Under the nose of a robot arm, a 20 mm shaft slides and turns through a flanged nut. The part closes the nut from below and carries the cushion that ends the upward stroke. Heights count down from the flange's lower face. The flange is 70 mm across with a 45 mm bore, and 7 mm thick, with six holes for M4 screws on a 60 mm circle, first at 30°; the screws run on into the arm. The nut's rotating body, 40 mm across, ends flush with that face. The urethane cushion is 36 mm across and 8 mm thick, needs room to bulge, and must have its lower face at 14 mm. A collar strikes it with up to 375 N of drive force. At 0° a 5 mm gauge must locate from the part to set the tool's angle. It is in plain view; 1,000 a year.

The cushion's place fixes the heights: 14 less 8 puts its seat 6 mm below the flange. I spend 1 mm of that on a 42 mm recess that clears the turning nut, and 5 mm on the web.

The drive's 375 N acts at about 14 mm radius and the flange supports the part from 22.5 mm outward, so the web bends with at most 36 N mm per mm, or 9 MPa. That leaves plenty for the blow. A 3 mm rim round the cushion makes the part 9 mm high, and the 40 mm seat leaves 2 mm all round for bulging.

It is turned from 6061 bar, 70 mm across like the flange, and anodised because it is seen. The shaft passes with 1 mm to spare. The screw heads sink into counterbores 7.5 mm wide and 4.5 mm deep. A slot 5 mm wide and 2 mm deep runs out through the rim at 0°, midway between two screws.

The model, in CadQuery:

```python
"""Nut cover, as fitted: z points up from its lower face, and the flange's lower face lies at z = 9."""

import cadquery as cq

CLEARANCE = {3: 3.4, 4: 4.5, 5: 5.5, 6: 6.6}
ZERO_W, ZERO_DEPTH = 5, 2
ROLL_ZERO = (28, 38)
SHAFT_D = 20
LOWER_CUSHION = (36, 8)
CUSHION_SINK = 3
NUT_FLANGE_D = 70
NUT_PCD = 60
NUT_D = 40
NUT_COVER_H = 9
FLIP = cq.Plane(origin=(0, 0, 0), xDir=(1, 0, 0), normal=(0, 0, -1))

NUT_COVER_SINK_D, NUT_COVER_SINK = 7.5, 4.5
CUSHION_SEAT = LOWER_CUSHION[0] / 2 + 2  # with room to bulge
NUT_COVER_PROFILE = [
    (CUSHION_SEAT, 0.3),
    (CUSHION_SEAT + 0.3, 0),
    (NUT_FLANGE_D / 2 - 0.6, 0),
    (NUT_FLANGE_D / 2, 0.6),
    (NUT_FLANGE_D / 2, NUT_COVER_H),
    (NUT_D / 2 + 1.3, NUT_COVER_H),
    (NUT_D / 2 + 1, NUT_COVER_H - 0.3),
    (NUT_D / 2 + 1, NUT_COVER_H - 1),
    (SHAFT_D / 2 + 1, NUT_COVER_H - 1),
    (SHAFT_D / 2 + 1, CUSHION_SINK + 0.3),
    (SHAFT_D / 2 + 1.3, CUSHION_SINK),
    (CUSHION_SEAT, CUSHION_SINK),
]

cover = (
    cq.Workplane("XZ")
    .polyline(NUT_COVER_PROFILE)
    .close()
    .revolve(360, (0, 0, 0), (0, 1, 0))
    .copyWorkplane(cq.Workplane(FLIP))
    .polarArray(NUT_PCD / 2, 30, 360, 6)
    .cboreHole(CLEARANCE[4], NUT_COVER_SINK_D, NUT_COVER_SINK)
    .copyWorkplane(cq.Workplane(FLIP))
    .center(sum(ROLL_ZERO) / 2, 0)
    .slot2D(ROLL_ZERO[1] - ROLL_ZERO[0] + ZERO_W, ZERO_W)
    .cutBlind(-ZERO_DEPTH)
)

result = cover
```
